This is the underside of a toy car's nose, with bumper lip and grille; it joins chest, bonnet and arms. Datum: chest hinge axis on the centreline; x rearward, z up, both sides alike.

- Chest: 2.5 mm pins on the axis, 4.5 heads, fitted from the sides; free from |y| 18.4 to 22.0. Turns 90°.
- Bonnet: 4.8 mm bosses ending at z 4, at (-16.5, ±11) and (-7.2, ±35.7); 2.3 x 7 screws from below. Its mouth is ±29 wide at z 5.
- Arms: upright 2.5 mm pins at (3, ±42), gripped here, heads 4.5 x 1.2 below. Sleeves start at z -4.4. A finger reaches inward 18 mm, front face at x 1.4 when shut. Stop it there and at 50° open, with 20 N at 104 mm.
- Spring legs, 0.7 wire, |y| 38.5, x -6 to 3, z 10 right, 14.7 left, push inward.

Stay above z -10 and behind x -35. 200,000 yearly.

Everything here hangs on one plate, so one ABS moulding keeps hinges and stops in line. It opens up and down, with two slides for the chest bores.

The plate is 2.1 mm thick. Two lugs form the chest hinge: eyes 3 wide in the 3.6 gap, bored 2.7. Four hollow posts rise to the bonnet, each with a 0.8 mm lip that centres its boss, so that screw play doesn't shift the hinges. Bosses of 7.6 mm grip the arm pins and sink their heads.

The shut stop ends at z -2.6, just under the way in for the chest pins' heads. It also takes the worst load, since it meets the finger only 4 to 9.9 mm from the pin: 20 N x 104 / 7 = 300 N over 5.9 x 1.7 mm, about 30 MPa. The open stop takes 20 N x 104 / 16 = 130 N over 3.8 x 1.8 mm, about 19 MPa. ABS yields at about 40 MPa and bears both. Thick places under the stops are cored from below. A post on each side holds the spring's leg, and upright bars behind the lip make the grille.

The model, in CadQuery:

```python
"""Nose frame. Splitter, grille, the chest's hinge, and the seats and stops of the arms.
Drawn from the car's origin: the chest hinge's axis lies at x -82, z 13."""

import cadquery as cq
from math import acos, atan2, copysign, cos, degrees, dist, hypot, radians, sin, tan


def both(half):
    """The whole outline from its half at y >= 0."""
    return [*half, *((p[0], -p[1], *p[2:]) for p in reversed(half) if p[1] != 0)]


def pair(x, y):
    return [(x, y), (x, -y)]


def rect(x0, x1, y0, y1):
    return [(x0, y0), (x1, y0), (x1, y1), (x0, y1)]


def polar(centre, radius, angle):
    return centre[0] + radius * cos(radians(angle)), centre[1] + radius * sin(radians(angle))


SKIN, WALL = 1.6, 1.5  # body shells, inner mouldings
DRAFT, RIB_DRAFT, BORE_DRAFT = 1, 0.7, 0.6
CLEAR = 2.6
BOSS = 4.8
WELL = 7.8
WELL_BORE = 5
LIP_BORE, LIP_H = BOSS + 0.15, 0.8  # the lip on a well, which centres its boss
PIN_HEAD = 4.5
PIN_HEAD_H = 1.2
PIN_PRESS = 2.46
PIN_RUN = 2.7
EYE = 3
PLAY = 0.3
LEAD_IN = 0.3
ANKLE = (15, 37.5)
REACH = (-97, -24.5)  # from the ankle's axis to the chest's, as (x, z)
CHEST_PIVOT = (ANKLE[0] + REACH[0], ANKLE[1] + REACH[1])
CHEST_SEAT_Y = 18.4
DOOR_PIVOT, DOOR_SWING = (-79, 42), 50  # the arm's pin, as (x, y), and the angle at which the open door meets its stop
FLANK = (  # bonnet, front fenders and doors: valley, crest, shoulder, waist, sill
    (-116, 20, (34.5, 14), (39, 13.5), (44, 9), (45, 0), (45.5, -10)),
    (-109, 24, (34.5, 18.4), (39, 18.5), (44.4, 12.7), (45.4, 2.7), (46.1, -10)),
    (-102, 27.5, (34.5, 22.5), (39, 23.5), (45, 17), (46, 6), (46.8, -10)),
    (-88, 33.5, (34.5, 29.5), (40, 33), (46.8, 26.5), (47.8, 14), (48.8, -10)),
    (-74, 38.8, (35, 35.5), (41, 39.5), (49.5, 32), (50.5, 18), (51.5, -10)),
    (-60, 42, (36.5, 39), (41.8, 41.8), (50.5, 35), (51.3, 19), (52.3, -10)),
    (-45, 44, (37.5, 41.5), (42.5, 42.5), (49.8, 35), (50.2, 19), (51.5, -10)),
    (-28, 46, (37.5, 43.5), (42.8, 42.7), (48, 36), (47.3, 19), (50, -10)),
    (-10, 48, (36, 46.5), (41.5, 44.8), (47.3, 37), (45.6, 19), (50, -10)),
    (9, 51, (34, 50), (39.5, 47.5), (47, 38.5), (45.2, 19), (50.5, -10)),
    (19, 52.6, (33, 51.6), (38.4, 49.3), (47, 39.3), (45.6, 19), (51.2, -10)),
    (28, 54, (32, 53), (37.5, 51), (47, 40), (46.2, 19), (52, -10)))
FLANK_BULGES = (0.02, 0.12, 0.01, 0)
NOSE_SCREWS, NOSE_SEAT_Z = pair(-98.5, 11) + pair(-89.2, 35.7), 17
FLOOR_Z, FLOOR_TOP = 4.4, 5.9
SLEEVE_Z = 8.6
FINGER_X = -80.6
DOOR_PIN_Z = FLOOR_Z + PIN_HEAD_H + 0.1
LEDGE_Z = CHEST_PIVOT[1] - 2.6  # under the way of the chest's pin
ARM_PLATE = (31.4, 34.2)
DOOR_COIL_R = 3.5
DOOR_WIRE = 0.7
DOOR_COIL_Z = 23
DOOR_WIND = 5 * 360 + 315
COIL_PITCH = 1.15  # of the torsion springs, in wires
DOOR_COIL_TOP = DOOR_COIL_Z + DOOR_WIRE * COIL_PITCH * DOOR_WIND / 360
SPIGOT_TOP = DOOR_COIL_TOP + 0.7  # of the arm's sleeve, which carries the coil
POST_TOP = SPIGOT_TOP + 1.4  # of the posts for its legs: higher than the bonnet lets the coil climb


def contour(corners, z=0, inset=0):
    """A closed wire through corners (x, y) or (x, y, radius), moved inward by inset."""
    spots = [cq.Vector(c[0], c[1], z) for c in corners]
    hand = copysign(1, sum(a.cross(b).z for a, b in zip(spots, spots[1:] + spots[:1])))
    bends = []
    for k, (spot, corner) in enumerate(zip(spots, corners)):
        come, go = (spot - spots[k - 1]).normalized(), (spots[(k + 1) % len(spots)] - spot).normalized()
        turn = atan2(come.cross(go).z, come.dot(go))
        left = cq.Vector(0, 0, 1).cross(come + go).normalized()
        spot = spot + left * (hand * inset / cos(turn / 2))
        radius = max(corner[2] - inset * hand * copysign(1, turn), 0.2) if corner[2:] and corner[2] else 0
        back = radius * tan(abs(turn) / 2)
        bends.append((spot - come * back, spot + left * copysign(radius / cos(turn / 2) - radius, turn), spot + go * back))
    edges = []
    for (start, middle, end), following in zip(bends, bends[1:] + bends[:1]):
        if (end - start).Length > 1e-6:
            edges.append(cq.Edge.makeThreePointArc(start, middle, end))
        edges.append(cq.Edge.makeLine(end, following[0]))
    return cq.Wire.assembleEdges(edges)


def slab(corners, z0, z1, draft=DRAFT, inset=0):
    """An outline drawn at z0 and extruded to z1; it narrows on its way by the draft."""
    lean = abs(z1 - z0) * tan(radians(draft))
    outline = contour(corners, z0, inset)
    if not draft:
        return cq.Workplane(obj=cq.Solid.extrudeLinear(outline, [], cq.Vector(0, 0, z1 - z0)))
    return cq.Workplane(obj=cq.Solid.makeLoft([outline, contour(corners, z1, inset + lean)], True))


def rods(spots, d, z0, z1, draft=0):
    """Rounds of diameter d at z0 that run to z1 and narrow by the draft."""
    height, start, way = abs(z1 - z0), cq.Vector(0, 0, 0), cq.Vector(0, 0, copysign(1, z1 - z0))
    if draft:
        rod = cq.Solid.makeCone(d / 2, d / 2 - height * tan(radians(draft)), height, start, way)
    else:
        rod = cq.Solid.makeCylinder(d / 2, height, start, way)
    return cq.Workplane("XY", origin=(0, 0, z0)).pushPoints(spots).eachpoint(lambda loc: rod.moved(loc), True)


def mirrored(body):
    return body.mirror("XZ", union=True)


def wells(body, spots, z0, z1):
    """Hollow posts from a wall's outside z0 to a seat z1, in which screw heads lie."""
    floor, top = z1 - WALL, z1 + LIP_H
    return (
        body.union(rods(spots, WELL, top, z0, -RIB_DRAFT))
        .cut(rods(spots, WELL_BORE, floor, z0, -RIB_DRAFT))
        .cut(rods(spots, CLEAR, floor, z1))
        .cut(rods(spots, LIP_BORE, z1, top, -15))
    )


def pin_hole(mouth, d, depth):
    """A bore along the y of the workplane at its mouth, where it has a lead-in."""
    r = d / 2
    profile = [(0, depth), (r, depth), (r, LEAD_IN), (r + LEAD_IN + 0.2, -0.2), (0, -0.2)]
    return mouth.polyline(profile).close().revolve(360, (0, 0, 0), (0, 1, 0))


def eye(plane, pivot, radius, *corners):
    """An outline that runs anticlockwise through the corners and then round the pivot."""
    ends = []
    for corner, way in ((corners[-1], 1), (corners[0], -1)):
        ends.append(degrees(atan2(corner[1] - pivot[1], corner[0] - pivot[0]) + way * acos(radius / dist(corner, pivot))))
    start, middle, end = (polar(pivot, radius, ends[0] + (ends[1] - ends[0]) % 360 * k / 2) for k in range(3))
    return plane.polyline([end, *corners, start]).threePointArc(middle, end).close()


def chest_lug(y0, y1, z, draft=RIB_DRAFT):
    """The hinge's eye from y0 to y1, whose cheeks are drafted both ways from the height z."""
    lean = 40 * tan(radians(draft))
    cheeks = (
        cq.Workplane("YZ")
        .polyline([(y0, z), (y0 + lean, z - 40), (y1 - lean, z - 40), (y1, z), (y1 - lean, z + 40), (y0 + lean, z + 40)])
        .close()
        .extrude(150, both=True)
    )
    plane = cq.Workplane("XZ", origin=(0, y1 + 1, 0))
    outline = eye(plane, CHEST_PIVOT, 3.6, (-96.7, NOSE_SEAT_Z), (-97, FLOOR_Z + 1), (-86, FLOOR_Z + 1))
    return outline.extrude(y1 - y0 + 2).intersect(cheeks)


def hull(rows, bulges, wall=0):
    """A body lofted along x, symmetric about y = 0, or the room inside its wall. A row is x, the crown's height and the creases (y, z) from the crown
    outward and down; the panels between the creases bulge by a share of their width."""
    wires = []
    for k, (x, crown, *creases) in enumerate(rows):
        before, after = rows[max(k - 1, 0)], rows[min(k + 1, len(rows) - 1)]
        run = after[0] - before[0]
        drift = [cq.Vector(0, (b[0] - a[0]) / run, (b[1] - a[1]) / run) for a, b in zip(before[2:], after[2:])]
        spots = [cq.Vector(x, y, z) for y, z in creases]
        ways = [cq.Vector(0, creases[0][0], 2 * (creases[0][1] - crown)).normalized(), *((b - a).normalized() for a, b in zip(spots, spots[1:]))]
        normals = [cq.Vector(0, -way.z, way.y) for way in ways]
        inner = []
        for spot, move, a, b in zip(spots, drift, normals, normals[1:] + normals[-1:]):
            middle = (a + b).normalized()
            inner.append(spot - middle * (wall * hypot(1, move.dot(middle)) / middle.dot(a)))
        top = crown - wall * hypot(1, (after[1] - before[1]) / run)
        flip = lambda v: cq.Vector(v.x, -v.y, v.z)
        panels = [(a, (a + b) * 0.5 + n * (2 * bulge * (b - a).Length), b) for a, b, n, bulge in zip(inner, inner[1:], normals[1:], bulges)]
        curves = [(flip(inner[0]), cq.Vector(x, 0, 2 * top - inner[0].z), inner[0]), *panels, (inner[-1], flip(inner[-1])), *([flip(v) for v in p[::-1]] for p in panels[::-1])]
        wires.append(cq.Wire.assembleEdges([cq.Edge.makeBezier(list(curve)) for curve in curves]))
    return cq.Workplane(obj=cq.Solid.makeLoft(wires))


def open_finger(reach):
    """In plan, the point on the back of the finger so far from its pin, when the door stands at its stop."""
    return polar(polar(DOOR_PIVOT, reach, DOOR_SWING - 90), DOOR_PIVOT[0] - FINGER_X - reach * tan(radians(RIB_DRAFT)), DOOR_SWING)


x, y = DOOR_PIVOT
grille = both([(-108.8, 0, 28), (-105.6, 15, 36), (-92.6, 33.4), (-80, 33.4)])
frame = slab(both([(-113, 0, 12), (-110, 17), (-98.5, 33), (-99.5, 41, 2), (-87, 47), (FINGER_X, 44.5), (FINGER_X, 26), (-86, 23.6), (-86, 18.7), (-92, 18.7)]), FLOOR_Z, FLOOR_TOP + 0.6, 0)
frame = frame.union(
    slab(grille, FLOOR_TOP, 19.5)
    .cut(slab(grille, FLOOR_TOP, 19.5, -RIB_DRAFT, inset=WALL + 0.3))
    .cut(slab(rect(-95.4, -70, -40, 40), 20, 0))
)
for bar, front in ((0, -110), (9, -108.8), (17, -105.8), (24.5, -100.8)):  # the grille's bars
    for middle in {bar, -bar}:
        frame = frame.union(slab(rect(front, front + 2.6, middle - 0.7, middle + 0.7), FLOOR_TOP, 17.6, RIB_DRAFT))
frame = frame.union(mirrored(chest_lug(CHEST_SEAT_Y + PLAY, CHEST_SEAT_Y + PLAY + EYE, FLOOR_TOP)))

# a shelf under each finger
shelf = slab([(-86, 24.6), (-69, 24.6, 8), (-60.5, 28.4), (-58, ARM_PLATE[1]), (-71.4, ARM_PLATE[1]), (x + 3.2, y + 1.4), (-86, y + 1.4)], FLOOR_Z, SLEEVE_Z - 0.25)
frame = frame.union(mirrored(shelf))

# the finger's stop when the door is shut
frame = frame.union(mirrored(slab(rect(-88, FINGER_X, 32.1, 38), LEDGE_Z, FLOOR_TOP, -BORE_DRAFT)))
# and when it is wide open
frame = frame.union(mirrored(slab([open_finger(14.2), open_finger(22), (-58.6, 33.9)], SLEEVE_Z - 0.3, LEDGE_Z + 0.2, 0)))

# the post for the spring's fixed leg
post = slab(rect(-86.3, -84.8, 33.6, y - DOOR_COIL_R - DOOR_WIRE / 2 - 0.03), POST_TOP, FLOOR_TOP, -BORE_DRAFT)
frame = frame.union(mirrored(post.intersect(hull(FLANK, FLANK_BULGES, SKIN + PLAY))))

# cored under the stops
frame = frame.cut(mirrored(slab(rect(-84.2, FINGER_X - 1.8, 30, 36.4), FLOOR_Z, FLOOR_TOP + 0.6)))
frame = frame.cut(rods(pair(-62, 31.8), 2.4, FLOOR_Z, SLEEVE_Z - 1.6, DRAFT))

frame = frame.union(rods(pair(x, y), 7.6, FLOOR_Z, SLEEVE_Z - 0.1, DRAFT))
frame = frame.cut(rods(pair(x, y), PIN_HEAD + 0.4, FLOOR_Z, DOOR_PIN_Z, DRAFT))
frame = frame.cut(mirrored(pin_hole(cq.Workplane("XZ", origin=(x, y, DOOR_PIN_Z)), PIN_PRESS, SLEEVE_Z - DOOR_PIN_Z)))
frame = wells(frame, NOSE_SCREWS, FLOOR_Z, NOSE_SEAT_Z)
chest_mouth = cq.Workplane("XY", origin=(CHEST_PIVOT[0], -(CHEST_SEAT_Y + PLAY + EYE), CHEST_PIVOT[1]))
frame = frame.cut(mirrored(pin_hole(chest_mouth, PIN_RUN, PLAY + EYE)))

result = frame
```
